- The upper cover of a laser scanner that hangs under a drone.
- Datum: the deck's top face, on the hanging axis; x across, y aft.
- Lower shell: rim 270 mm long (y -160 to 110), up to 230 mm wide. The joint lies 3 mm below the datum at y 0 and rises 4.3° aft. A lip stands up inside it.
- Four pillars at x ±58, y ±54 end 60 mm up. A top plate, 140 x 132 mm, lies 65 mm up, on M4 screws into them. Under the plate hang four screw heads, within 24 mm of the axis, and a 12 mm socket at x 54, y 26 with its leads.
- Tallest unit inside: 64 x 64 mm, 47 mm high, at y 25.
- Front: a status pane, 128 mm wide at the top, 17 mm high, 1 mm thick on 0.5 mm tape.
- On the +x side: an antenna with a 6 mm stud at y -112, 20 mm up.
- Sun, spray, 0 to 40 °C. 60 a year.

Pillars and top plate carry the scanner's weight, so the shell only has to keep weather out and stay clamped between them. PA12 with a 2 mm wall does that. Powder printing forms faceted sides, pockets and inner bosses in one piece, and white paint limits heating in the sun.

Four 12 mm bosses fill the 5 mm between pillars and plate, with 4.5 mm holes for the screws. The roof is open over 130 x 80 mm between them; the plate covers that hole and its parts reach down through it. Left dry, this joint would leak: at the sides the plate overlaps the hole by only 5 mm, and spray that lies on the flat roof can creep under it to the leads. So a 3 mm bead of silicone sealant runs all round the plate's edge, laid once it is screwed down. It is a neutral-cure one, which doesn't attack the aluminium. The plate's four screws stand inside the bead, so a smear of the same sealant goes under each head whenever they are fitted. At the sides the roof reaches at least 4 mm past the plate; in front it falls away at 27° right from the plate's edge, and the bead lies on that slope. Whoever opens the scanner cuts the bead, and lays a new one afterwards.

The lower edge follows the sloping joint and leaves a 0.6 mm gap to the other shell, whose lip covers it from inside. The pane sits in a pocket 1 mm deep, with 0.3 mm of play all round and a ledge for the tape. At the antenna the wall is 3 mm thick, with a 6.4 mm hole and a round recess behind for its nut.

The model, in FreeCAD:

```python
"""Scanner upper shell. The brief's datum, the deck's top face, lies at z = 181 here; x and y are the same."""

import FreeCAD as App
import Part
from FreeCAD import Vector

CLEAR = {2.5: 2.9, 3: 3.4, 4: 4.5, 5: 5.5, 6: 6.6}  # clearance holes
SINTER_PLAY = 0.6


def corners(x, y):
    return [(i * x, j * y) for i, j in ((1, 1), (-1, 1), (-1, -1), (1, -1))]


ROD_HOLE = 6.4
SCAN_Y = (-160, 110)
SCAN_BELLY = 113
SCAN_ROOF = 246
SCAN_WALL = 2
SCAN_CORNER = 22
SCAN_ROWS = [(-165, 104, 197, 92, 201, 140, 93), (-142, 105, 201, 94, 207, 141, 95), (-66, 111, 219, 74, SCAN_ROOF, 145, 99),
             (-8, 115, 234, 92, SCAN_ROOF, 147, 103), (120, 115, 236, 92, SCAN_ROOF, 147, 103)]
SCAN_SIDE = [(SCAN_Y[0], 166), (SCAN_Y[0], 138), (-128, 138), (-115, SCAN_BELLY), (88, SCAN_BELLY), (SCAN_Y[1], 136), (SCAN_Y[1], 258), (SCAN_Y[0] + 40, 258)]
SEAM_Z, SEAM_LEAN, SEAM_GAP = 178, 4.3, 0.6
STATUS_AT, STATUS_SIZE = (-8, 25), (128, 100, 17)
STUB_AT = (109, -112, 201)
TOP_PLATE = (140, 132)
PILLARS = corners(58, 54)
PILLAR_L = 60
SCAN_DECK_Z = 178
SCAN_DECK_T = 3


def place(at=(0, 0, 0), axis=(0, 0, 1), angle=0):
    return App.Placement(Vector(*at), App.Rotation(Vector(*axis), angle))


HERE = place()
SEAM = place((0, 0, SEAM_Z), (1, 0, 0), SEAM_LEAN)
BROW_LEAN = 23.5
STATUS = place((0, *SCAN_SIDE[0]), (1, 0, 0), 90 - BROW_LEAN) * place((*STATUS_AT, 0))
STUB = place(STUB_AT, (0, 1, 0), 90)


def post(d, z0, z1, at=HERE):
    return Part.makeCylinder(d / 2, z1 - z0, Vector(0, 0, z0)).transformed(at.toMatrix())


def posts(d, spots, z0, z1):
    return [post(d, z0, z1, place((x, y, 0))) for x, y in spots]


def prism(wire, z0, z1, at=HERE):
    solid = Part.Face(wire).extrude(Vector(0, 0, z1 - z0))
    solid.translate(Vector(0, 0, z0))
    return solid.transformed(at.toMatrix())


def outline(points, r=0, inset=0):
    """A closed wire in XY through anticlockwise points, moved in by inset, its corners rounded to r."""
    points = [Vector(x, y, 0) for x, y in points]
    sharp, arcs = [], []
    for i, p in enumerate(points):
        a = (p - points[i - 1]).normalize()
        b = (points[(i + 1) % len(points)] - p).normalize()
        na, nb = Vector(-a.y, a.x, 0), Vector(-b.y, b.x, 0)
        p = p + (na + nb) * (inset / (1 + na.dot(nb)))
        sharp.append(p)
        if r:
            cos_half = (a + b).Length / 2
            t = r * (b - a).Length / (a + b).Length
            middle = p + (b - a).normalize() * (r / cos_half - r)
            arcs.append((p - a * t, middle, p + b * t))
    if not r:
        return Part.makePolygon(sharp + [sharp[0]])
    edges = []
    for i, arc in enumerate(arcs):
        edges.append(Part.Arc(*arc).toShape())
        edges.append(Part.LineSegment(arc[2], arcs[(i + 1) % len(arcs)][0]).toShape())
    return Part.Wire(edges)


def pad(size, z0, z1, r=0, at=HERE):
    x, y = size[0] / 2, size[1] / 2
    return prism(outline([(-x, -y), (x, -y), (x, y), (-x, y)], r), z0, z1, at)


ALONG_X, ALONG_Y = place(axis=(1, 1, 1), angle=120), place(axis=(1, 0, 0), angle=90)  # sketches in (y, z) toward +x, and in (x, z) toward -y
ROD_WALL = 3


def scanner_body(wall):
    """The scanner's outer body, or the room inside a wall: facets along it, rounded in plan, stepped at the chin."""
    front, waist, rear = SCAN_ROWS[0], SCAN_ROWS[3], SCAN_ROWS[4]
    plan = [(front[1] + 0.3, SCAN_Y[0] - 0.3), (waist[1] + 0.6, waist[0]), (rear[1] + 0.6, SCAN_Y[1] + 0.3)]
    sections = []
    for y, w, shoulder, roof_w, roof, knuckle, belly_w in SCAN_ROWS:
        half = [(belly_w, SCAN_BELLY - 3), (w, knuckle), (w, shoulder), (roof_w, roof)]
        section = outline(half + [(-x, z) for x, z in half[::-1]], 0, wall)
        sections.append(section.transformed((place((0, y, 0)) * ALONG_Y).toMatrix()))
    body = Part.makeLoft(sections, True, True)
    body = body.common(prism(outline(plan + [(-x, y) for x, y in plan[::-1]], SCAN_CORNER - wall, wall), 90, 270))
    return body.common(prism(outline(SCAN_SIDE, 5, wall), -130, 130, ALONG_X))


def status_outline(grow=0):
    top, bottom, high = STATUS_SIZE
    return outline([(-top / 2 + 9, -high / 2), (bottom - top / 2 + 9, -high / 2), (top / 2, high / 2), (-top / 2, high / 2)], 2, -grow)


PILLAR_TOP = SCAN_DECK_Z + SCAN_DECK_T + PILLAR_L

shell = scanner_body(0).common(pad((400, 400), SEAM_GAP / 2, 200, at=SEAM))
shell = shell.fuse(post(15, -10, 0, STUB))
shell = shell.cut(scanner_body(SCAN_WALL))
shell = shell.multiFuse(posts(12, PILLARS, PILLAR_TOP, SCAN_ROOF - 1)).removeSplitter()
for hole in posts(CLEAR[4], PILLARS, PILLAR_TOP - 1, SCAN_ROOF + 1):
    shell = shell.cut(hole)
shell = shell.cut(pad((TOP_PLATE[0] - 10, 80), PILLAR_TOP - 4, SCAN_ROOF + 1, 10))  # under the top plate, whose edge is sealed to the roof with silicone
shell = shell.cut(prism(status_outline(SINTER_PLAY / 2), -1, 1, STATUS))
shell = shell.cut(prism(status_outline(-3), -4, 1, STATUS))
shell = shell.cut(post(ROD_HOLE, -ROD_WALL, 1, STUB))
shell = shell.cut(post(12.5, -14, -ROD_WALL, STUB))

result = shell.removeSplitter()
Part.show(result)
```
